This part joins a lift's guide blocks, ball nut and arm plate. Datum: screw axis; x forward, z from the blocks' middle; mm.

- Four blocks, 27 wide: faces at x 26, y ±44, z ±26; M3 threads 3.5 deep, 20 (y) by 15 (z) apart.
- Nut: 24 across, 25 long below its flange, which seats at z 39.5; M3 screws at x ±9, y ±15.6; grease port underneath at y 18.
- Column channel: 60 wide, floor at x -22.
- Fixed cover, 117 wide, passes through at x 41 to 44.
- Arm plate: back at x 46.5; M4 at y ±66.5, z 0, ±34.5; 4 mm pins at (66.5, 22), (-66.5, -22).
- Side faces, y ±72: M3 at x 32; z ±12.5 left, -5.5 and 6.5 right.
- Stop buffers: x 29.5.
- Obstacle: 360 N up at x 278.
- Greasing with the cover on.
- 200 yearly.

Blocks, nut and arm plate must sit true to each other, so one 6061-T6 block carries all three seats. It is machined from five sides, with the nut's seat cut from the blocks' seats, and anodised black.

- **Wall, 13:** screw heads sunk 6 leave 7, so M3 x 10 screws enter the blocks by 3. The obstacle puts 360 x 278 / 52 / 2 = 962 N on each block, or up to 241 N a screw.
- **Ridge, 1.5 high:** it locates only the right-hand blocks. The left pair has 0.5 of room, so the rails' spacing can't strain the guides.
- **Boss, 46 wide:** it clears the channel by 7 a side. Its 24.3 bore lets the nut find the screw's axis before it is tightened.
- **Wings, 11 wide:** they pass the cover with 2.5 a side and carry the arm plate.
- **Grease:** a nipple thread on top feeds a gallery 13 down, and a 3 mm riser leads up to the nut's port.

The part in CadQuery (millimetres):

```python
"""Saddle."""

import math
import cadquery as cq


def circle_of(pcd, angles):
    return [(pcd / 2 * math.cos(math.radians(a)), pcd / 2 * math.sin(math.radians(a))) for a in angles]


PITCH = {2: 0.4, 3: 0.5, 4: 0.7, 5: 0.8, 6: 1}
CLEAR = {2: 2.2, 3: 3.4, 4: 4.5, 5: 5.5, 6: 6.6}
COUNTERBORE = {2: 4.2, 3: 6.5, 4: 7.5, 5: 10, 6: 11}
TAP_DEEP = {3: 7.5, 4: 10, 5: 12}  # blind threads
EDGE, LEAD_IN = 0.5, 0.3  # room beside the left-hand blocks, and the chamfer at the mouth of the nut's seat
REAM_STOCK, REAM_PAST = 0.2, 1  # the drill before a reamer is so much smaller, and goes so much deeper
PIN_TIGHT = 0.02
DOWEL_D = 4
DOWEL_IN = 6
PLATE_W = 144  # saddle and arm plate
LEDGE_X = 13
DATUM_H = 1.5  # the ridge that the right-hand blocks are pushed against
RAIL_Y = 44
BLOCK_H = 13
BLOCK_W = 27
BLOCK_HOLES = [(along, across) for along in (-7.5, 7.5) for across in (-10, 10)]
BLOCKS = [(y, z) for y in (-RAIL_Y, RAIL_Y) for z in (-26, 26)]  # from the carriage's middle
BLOCK_SCREWS = [(y + across, z + along) for y, z in BLOCKS for along, across in BLOCK_HOLES]
CARRIAGE_H = 79
SADDLE_X = LEDGE_X + BLOCK_H
SADDLE_T, SADDLE_SINK = 13, 6
WING_T = 11
BLOCK_EDGES = (BLOCK_W / 2 - RAIL_Y, RAIL_Y - BLOCK_W / 2 - EDGE)  # only the near blocks lie against theirs
NUT_BOSS_W, NUT_BOSS_BACK, NUT_BOSS_H = 46, -17, 32
GREASE_Y, GALLERY_DEEP, GALLERY_M, GALLERY_TAP, RISER_D = 18, 13, 5, 7.5, 3
NIPPLE_AT, RISER_AT = (SADDLE_X + SADDLE_T / 2, GREASE_Y), (0, GREASE_Y)
GALLERY_AT, GALLERY_L = (GREASE_Y, CARRIAGE_H / 2 - GALLERY_DEEP), NIPPLE_AT[0] - NUT_BOSS_BACK
NIPPLE_TAP, NIPPLE_DRILLED = 7.5, GALLERY_DEEP + 3
NIPPLE_M = 6
CARRIAGE_X = 46.5
CARRIAGE_HOLES = [(side * (PLATE_W - WING_T) / 2, z) for side in (-1, 1) for z in (-34.5, 0, 34.5)]
CARRIAGE_DOWELS = [(side * (PLATE_W - WING_T) / 2, side * 22) for side in (-1, 1)]  # they keep the arm level when its plate is refitted
NUT_SEAT_D = 24.3  # the nut finds the screw's axis in it before its flange is tightened
NUT_PCD = 36
NUT_HOLES = circle_of(NUT_PCD, (60, 120, 240, 300))
SIDE_HOLE_X = 32
FLAG_HOLES = [(SIDE_HOLE_X, z) for z in (-12.5, 12.5)]
HOLDER_HOLES = [(SIDE_HOLE_X, z) for z in (-5.5, 6.5)]


def bore(body, face, points, d, depth):
    return body.copyWorkplane(face).pushPoints(points).hole(d, depth)


def tap(body, face, points, d, depth=None, core=None):
    """Blind threads, drilled three pitches deeper, or as deep as core says."""
    depth = depth or TAP_DEEP[d]
    body = bore(body, face, points, d, depth)
    return bore(body, face, points, d - PITCH[d], core or depth + 3 * PITCH[d])


def ream(body, face, points, d, depth):
    body = bore(body, face, points, d, depth)
    return bore(body, face, points, round(d - REAM_STOCK, 1), depth + REAM_PAST)


half, front, top = PLATE_W / 2, SADDLE_X + SADDLE_T, CARRIAGE_H / 2

# the faces that are drilled, each with its normal outwards
top_face = cq.Workplane("XY", origin=(0, 0, top))
front_face = cq.Workplane("YZ", origin=(front, 0, 0))
wing_face = cq.Workplane("YZ", origin=(CARRIAGE_X, 0, 0))
back_face = cq.Workplane("ZY", origin=(NUT_BOSS_BACK, 0, 0))  # points are (z, y)
near_face = cq.Workplane("XZ", origin=(0, -half, 0))
far_face = cq.Workplane("ZX", origin=(0, half, 0))  # points are (z, x)

# the nut's boss
boss = (
    cq.Workplane("XY", origin=(NUT_BOSS_BACK, 0, top - NUT_BOSS_H))
    .box(SADDLE_X - NUT_BOSS_BACK, NUT_BOSS_W, NUT_BOSS_H, centered=(False, True, False))
)
boss = bore(boss, top_face, [(0, 0)], NUT_SEAT_D, NUT_BOSS_H)
boss = boss.faces(">Z").edges("%CIRCLE").chamfer(LEAD_IN)

saddle = (
    cq.Workplane("XY")
    .polyline([
        (SADDLE_X, -half),
        (CARRIAGE_X, -half),
        (CARRIAGE_X, WING_T - half),  # the cover passes between the wings
        (front, WING_T - half),
        (front, half - WING_T),
        (CARRIAGE_X, half - WING_T),
        (CARRIAGE_X, half),
        (SADDLE_X, half),
        (SADDLE_X, BLOCK_EDGES[1]),
        (SADDLE_X - DATUM_H, BLOCK_EDGES[1]),
        (SADDLE_X - DATUM_H, BLOCK_EDGES[0]),
        (SADDLE_X, BLOCK_EDGES[0]),
    ])
    .close()
    .extrude(top, both=True)
    .union(boss)
)
saddle = tap(saddle, top_face, NUT_HOLES, 3)
saddle = tap(saddle, top_face, [NIPPLE_AT], NIPPLE_M, NIPPLE_TAP, NIPPLE_DRILLED)
saddle = tap(saddle, back_face, [GALLERY_AT[::-1]], GALLERY_M, GALLERY_TAP, GALLERY_L)
saddle = bore(saddle, top_face, [RISER_AT], RISER_D, GALLERY_DEEP)
saddle = (
    saddle.copyWorkplane(front_face)
    .pushPoints(BLOCK_SCREWS)
    .cboreHole(CLEAR[3], COUNTERBORE[3], SADDLE_SINK, SADDLE_T)
)
saddle = tap(saddle, wing_face, CARRIAGE_HOLES, 4)
saddle = ream(saddle, wing_face, CARRIAGE_DOWELS, DOWEL_D - PIN_TIGHT, DOWEL_IN)
saddle = tap(saddle, far_face, [(z, x) for x, z in FLAG_HOLES], 3)
saddle = tap(saddle, near_face, HOLDER_HOLES, 3)

result = saddle
```
